Two leads to a servo motor, 9 and 6 mm thick, leave a closed cable room through a round 24 mm hole in an 8 mm iron wall. Needed is a seal for that hole that keeps welding dust out and stops the leads from chafing. Directly under the wall's outer face the leads must begin to turn sideways, in bends of about 28 and 19 mm radius. They can be threaded before their plugs are fitted, nothing moves once they are in place, and each robot has two such holes, so 3,000 a year.

Eight millimetres of wall would hold the leads straight for too long, so the plug is hollow from below. A 20 mm room reaches to 2 mm under the outer face, and the leads start their bends inside it. The remaining 5 mm of rubber grips them in ways 0.4 mm under size.

I mould it in nitrile rubber. Its shank is 25 mm for the 24 mm hole. A 28 mm flange lies on the outside, and a 27 mm bead snaps out behind the wall, so a pull on the leads doesn't draw it out. The hollow leaves a 2.5 mm skirt, soft enough to fold as the bead goes through the hole, and also as the piece is stripped from its mould. Between the two ways stand 2.9 mm of rubber.

The model, in FreeCAD:

```python
"""Turret grommet. Hollow from below, so that the leads can begin their bend."""

import FreeCAD as App
import Part
from FreeCAD import Vector

TURRET_WALL = 8
LEAD_HOLE = 24
GLAND_SQUEEZE = 1
LEAD_SQUEEZE = 0.4
GLAND_FLANGE = 3
TURRET_WAYS = [(0, -4, 9), (0, 6, 6)]  # u, v, d


def rod(d, z0, z1, u=0, v=0):
    return Part.makeCylinder(d / 2, abs(z1 - z0), Vector(u, v, min(z0, z1)))


def turned(profile):
    """A body of revolution from (diameter, z) or (diameter, z, corner radius)."""
    points = [Vector(d / 2, 0, z) for d, z, *_ in profile]
    half = Part.Face(Part.makePolygon(points + points[:1]))
    body = half.revolve(Vector(0, 0, 0), Vector(0, 0, 1), 360)
    for d, z, radius in (p for p in profile if len(p) > 2):
        rim = [
            e for e in body.Edges
            if isinstance(e.Curve, Part.Circle)
            and abs(e.Curve.Radius - d / 2) < 1e-4
            and abs(e.Curve.Center.z - z) < 1e-4
        ]
        body = body.makeFillet(radius, rim)
    return body


hole = LEAD_HOLE
wall = TURRET_WALL
ways = TURRET_WAYS
flange = LEAD_HOLE + 4
bead = True
hollow = LEAD_HOLE - 4

shank = hole + GLAND_SQUEEZE
foot = [(0, -wall - 3), (hole - 1, -wall - 3), (hole + 3, -wall - 1), (hole + 3, -wall), (shank, -wall)] if bead else [(0, -wall), (hole - 1, -wall), (shank, 1.5 - wall)]
plug = turned([*foot, (shank, 0), (flange, 0), (flange, GLAND_FLANGE, 1), (0, GLAND_FLANGE)])
if hollow:
    plug = plug.cut(turned([(0, -wall - 3), (hollow, -wall - 3), (hollow, -2, 0.5), (0, -2)]))
for u, v, d in ways:
    plug = plug.cut(rod(d - LEAD_SQUEEZE, -wall - 3, GLAND_FLANGE, u, v))

result = plug
Part.show(result)
```
